This lid shuts a panel socket's 83.7 mm mouth. A ring that turns on it clamps it down. Datum: mouth plane and axis, lid locked, mm.

- Seal: sponge, 78 to 100 across, 4 thick, squeezed to 2.7; cut flat 47.6 above the axis.
- Ring: lip 80.4 bore, 1.6 thick, snaps on for good and turns freely, bearing 7.7 in front. Its two lugs, opposite each other and 20 wide at inner radius 51, must pass the lid's rim during fitting; later one or the other stops against the lid, its centre 30° to either side of 12 o'clock. Skirt 114.6 inside.
- Housing: 98 collar; at the top its ramps stay at least 18.5 to either side of the centre line.
- Hinge: 8.1 pin, 57 up, 27 behind, cheeks 25 apart; a rib 3.5 in front of the pin stops the lid at 110°.
- Spring: coil 12.5 across, 15.6 long, round the pin. At its left end a leg of 1.2 wire, 8 long, runs forward from the side nearest the axis, leaning 25° outward, and pushes the lid shut.
- 100 N at the open edge, 119.5 from the pin.
- Outdoors; 10,000 yearly.

Leaning on the open lid loads its arm hardest: 100 N at 119.5 mm becomes about 1.2 kN at a heel 10 mm from the pin. So the lid is moulded in glass-filled PA6-GF30 V0. The heel is 24 mm wide and meets the rib at about 15 MPa.

The arm is a strap 34 mm wide and up to 6.4 thick. It passes 0.6 mm outside the collar, and its edges stop the ring's lugs. It narrows to two eyes, with a channel between them for the spring. The eyes are slotted by 0.6 mm, so the lid can lie nearly flat before the seal is squeezed.

A hollow crown, 82 mm across, has a bead that overlaps the ring's lip by 0.8 mm a side and leaves it 0.5 mm of float. Underneath, a groove 2.2 mm deep holds the seal. The rim has two 28° notches for the lugs. Its plate is 5 mm thick, thinned to 3.5 outside except near the arm.

CAD program (CadQuery, mm):

```python
"""Lid."""

from math import atan2, cos, radians, sin, tan
import cadquery as cq

DRAFT, FLOAT = 0.55, 0.3
BARREL_R = 45
INNER_ROW_R = 45
EDGE = 0.4
LID_OPEN, LID_STOP = 94, 110
HINGE_Y = 57
HINGE_Z = -27
CHEEK_R = 7.5
CHEEK_INSIDE = 12.5
EYE_HOLE = 8.3
EYE_BACK = 11
EYE_SLOT = 0.6  # lets the lid lie nearly flat on the mouth before the ring squeezes its seal
HEEL_LENGTH = 11.2
HEEL_HALF = 3.5
ARM_HALF, ARM_Y, ARM_TOP_Y, ARM_ROOT, CHANNEL_HALF = 17, 49.6, 56, 2, 8.2
SPRING_WIRE = 1.2
SPRING_R = 5.5
SPRING_PITCH = 1.3
SPRING_TURNS = 11
LID_LEG = 8
LEG_SLOPE = 25
SEAL_R, SEAL_BORE_R, SEAL_THICK, SEAL_SQUEEZE = 50, 39, 4, 1.3  # sponge, so that one hand can lock the ring
LID_R, LID_PLATE, LID_WALL, GROOVE_DEPTH, NOTCH_ARC, PAD_ARC, ARM_ARC = 55, 5, 3, 2.2, 28, 70, 34
CROWN_R, CROWN_RISE, CROWN_LEAD_IN = 41, 3, 0.5
BEAD = 1
RING_LIP = 1.6
RING_FLOAT = 0.5
NECK_R = CROWN_R - BEAD
RING_HEIGHT = 25
RING_FACE = 3
RING_RISE = 0.6
SKIRT_R = 57.3
LID_Z = SEAL_THICK - SEAL_SQUEEZE
RING_SEAT_Z = LID_Z + LID_PLATE
RING_TOP_Z = RING_SEAT_Z + RING_FACE
RING_RIM_Z = RING_TOP_Z - RING_HEIGHT
BEAD_Z = RING_SEAT_Z + RING_LIP + RING_FLOAT
COIL_ROOM = SPRING_R + SPRING_WIRE
SPRING_WRAP = 360 * SPRING_TURNS + LID_OPEN + LEG_SLOPE - 90
SPRING_LENGTH = SPRING_PITCH * SPRING_WRAP / 360


def lean(length, angle=DRAFT):
    return abs(length) * tan(radians(angle))


def profile(*points):
    """A half section of (radius, level) corners."""
    return cq.Workplane("XZ").polyline(points).close()


def turned(*points, start=0, arc=360):
    body = profile(*points).revolve(arc, (0, 0, 0), (0, 1, 0))
    return body.rotate((0, 0, 0), (0, 0, 1), start)


def dome_middle(r, z, rise):
    """The middle of an arc that leaves the axis level at z and falls by rise at radius r"""
    half = atan2(rise, r)
    dome_r = (r**2 + rise**2) / (2 * rise)
    return dome_r * sin(half), z - dome_r * (1 - cos(half))


def rounded(before, corner, after, r):
    """The start, middle and end of the arc that rounds a corner"""
    corner = cq.Vector(corner)
    back = (cq.Vector(before) - corner).normalized()
    ahead = (cq.Vector(after) - corner).normalized()
    half = back.getAngle(ahead) / 2
    points = (
        corner + back * (r / tan(half)),
        corner + (back + ahead).normalized() * (r / sin(half) - r),
        corner + ahead * (r / tan(half)),
    )
    return [(p.x, p.y) for p in points]


def arm_channel():
    """Room for the spring's coil between the eyes, the strap and the heel, and a sloping seat for its leg"""
    seat = cq.Workplane(origin=(-10, 0, 0)).box(10, 10, 2 * LID_LEG, centered=False)
    slope = (cq.Location((SPRING_WIRE - SPRING_LENGTH / 2, HINGE_Y, HINGE_Z), (1, 0, 0), -LEG_SLOPE)
             * cq.Location((0, -SPRING_R - SPRING_WIRE / 2, 0)))
    webs = (
        cq.Workplane(origin=(0, ARM_TOP_Y - 0.7 - 20, HINGE_Z + COIL_ROOM))
        .box(30, 20, 50, centered=(True, False, False))
        .cut(cq.Workplane(obj=seat.val().moved(slope)))
        .union(
            cq.Workplane(origin=(0, HINGE_Y - 1, HINGE_Z - COIL_ROOM - EYE_SLOT - 10))
            .box(30, 20, 10, centered=(True, False, False))
        )
    )
    wide = CHANNEL_HALF + 0.7
    narrow = wide - lean(45, 1)
    return (
        cq.Workplane("XY", origin=(0, BARREL_R, BEAD_Z))
        .polyline([(-narrow, 0), (narrow, 0), (wide, 45), (-wide, 45)])
        .close()
        .extrude(-70)
        .cut(webs)
    )


def lid_arm():
    """A broad strap, narrowed to two slotted eyes; the heel that joins them stops the lid"""
    root, shoulder = LID_Z + LID_WALL, HINGE_Z + CHEEK_R + 1
    stop = cq.Location((HINGE_Y, HINGE_Z, 0), (0, 0, 1), 180 + LID_STOP)
    heel = [(stop * cq.Location((x, y, 0))).toTuple()[0][:2]
            for x, y in [(7.4, -HEEL_HALF), (HEEL_LENGTH, -HEEL_HALF), (HEEL_LENGTH, EYE_BACK), (-6, EYE_BACK)]]
    strap = (
        cq.Workplane("YZ", origin=(0, ARM_Y, shoulder))
        .rect(ARM_TOP_Y - ARM_Y, root - shoulder, centered=False)
        .extrude(ARM_HALF, taper=DRAFT)
        .intersect(cq.Workplane("XY").circle(SKIRT_R - 0.6).extrude(RING_HEIGHT, both=True))
    )

    front, rear = (ARM_Y, RING_RIM_Z), (ARM_TOP_Y - 1, RING_RIM_Z)
    chin = rounded(front, (ARM_Y, heel[0][1]), heel[0], 6.5)
    heel_tip = rounded(heel[1], heel[2], heel[3], 9)
    heel_top = rounded(heel[2], heel[3], rear, 9)
    side = (
        cq.Workplane("XY")
        .moveTo(*front)
        .lineTo(*chin[0])
        .threePointArc(chin[1], chin[2])
        .lineTo(*heel[0])
        .lineTo(*heel[1])
        .lineTo(*heel_tip[0])
        .threePointArc(heel_tip[1], heel_tip[2])
        .lineTo(*heel_top[0])
        .threePointArc(heel_top[1], heel_top[2])
        .lineTo(*rear)
        .close()
        .val()
    )
    width = CHEEK_INSIDE - FLOAT
    outer_side = side.offset2D(-lean(width), "intersection")[0].moved(cq.Location((0, 0, width)))
    cheek = cq.Solid.makeLoft([side, outer_side], True).moved(cq.Plane.named("YZ").location)

    eyes = (
        cq.Workplane("YZ", origin=(0, HINGE_Y, HINGE_Z - EYE_SLOT / 2))
        .slot2D(EYE_SLOT + EYE_HOLE, EYE_HOLE, 90)
        .extrude(ARM_HALF, both=True)
    )
    corner = cq.Workplane("YZ", origin=(0, ARM_Y - ARM_ROOT, LID_Z - ARM_ROOT))
    lead = (  # a fillet leads the strap into the plate
        corner.rect(2 * ARM_ROOT, 2 * ARM_ROOT, centered=False)
        .extrude(ARM_HALF - 0.5, both=True)
        .cut(corner.circle(ARM_ROOT + 0.2).extrude(ARM_HALF, both=True))
    )
    return (
        strap.union(cq.Workplane(obj=cheek))
        .mirror("YZ", union=True)
        .cut(arm_channel())
        .cut(eyes)
        .union(lead)
    )


inner_r, groove_r = NECK_R - LID_WALL, SEAL_R + FLOAT
edge_z, thin_z, pad_z, top = LID_Z - GROOVE_DEPTH, LID_Z + LID_WALL + 0.5, RING_SEAT_Z - 0.15, RING_TOP_Z + RING_RISE
crown_edge = CROWN_R - CROWN_LEAD_IN
inner_top = top + CROWN_RISE - LID_WALL

# a bead round the crown holds the ring's lip, and the seal lies in a groove
lid = (
    cq.Workplane("XZ")
    .moveTo(0, top + CROWN_RISE)
    .threePointArc(dome_middle(crown_edge, top + CROWN_RISE, CROWN_RISE), (crown_edge, top))
    .polyline([(CROWN_R, BEAD_Z + EDGE), (CROWN_R, BEAD_Z), (NECK_R, BEAD_Z), (NECK_R, RING_SEAT_Z),
               (INNER_ROW_R - 1, RING_SEAT_Z - 0.1), (INNER_ROW_R + 1, thin_z + 0.1), (groove_r, thin_z), (groove_r, LID_Z),
               (SEAL_BORE_R, LID_Z), (SEAL_BORE_R - FLOAT, edge_z), (inner_r + 0.2, edge_z), (inner_r, top - 2.5)],
              includeCurrent=True)
    .threePointArc(dome_middle(inner_r, inner_top, inner_top - (top - 2.5)), (0, inner_top))
    .close()
    .revolve(360, (0, 0, 0), (0, 1, 0))
)
for turn in 0, 180:  # the ring's lugs pass two notches in the rim as it is snapped on
    lid = lid.union(turned((groove_r, edge_z), (LID_R, edge_z + 0.1), (LID_R, thin_z - 0.1), (groove_r, thin_z),
                           start=turn + NOTCH_ARC / 2, arc=180 - NOTCH_ARC))
for r, arc in (SEAL_R, PAD_ARC), (LID_R, ARM_ARC):  # the plate keeps its full thickness at the arm
    lid = lid.union(turned((CROWN_R, LID_Z + 1), (r, LID_Z + 1), (r, pad_z - lean(r - CROWN_R)), (CROWN_R, pad_z),
                           start=90 - arc / 2, arc=arc))
lid = lid.union(lid_arm())

result = lid
```
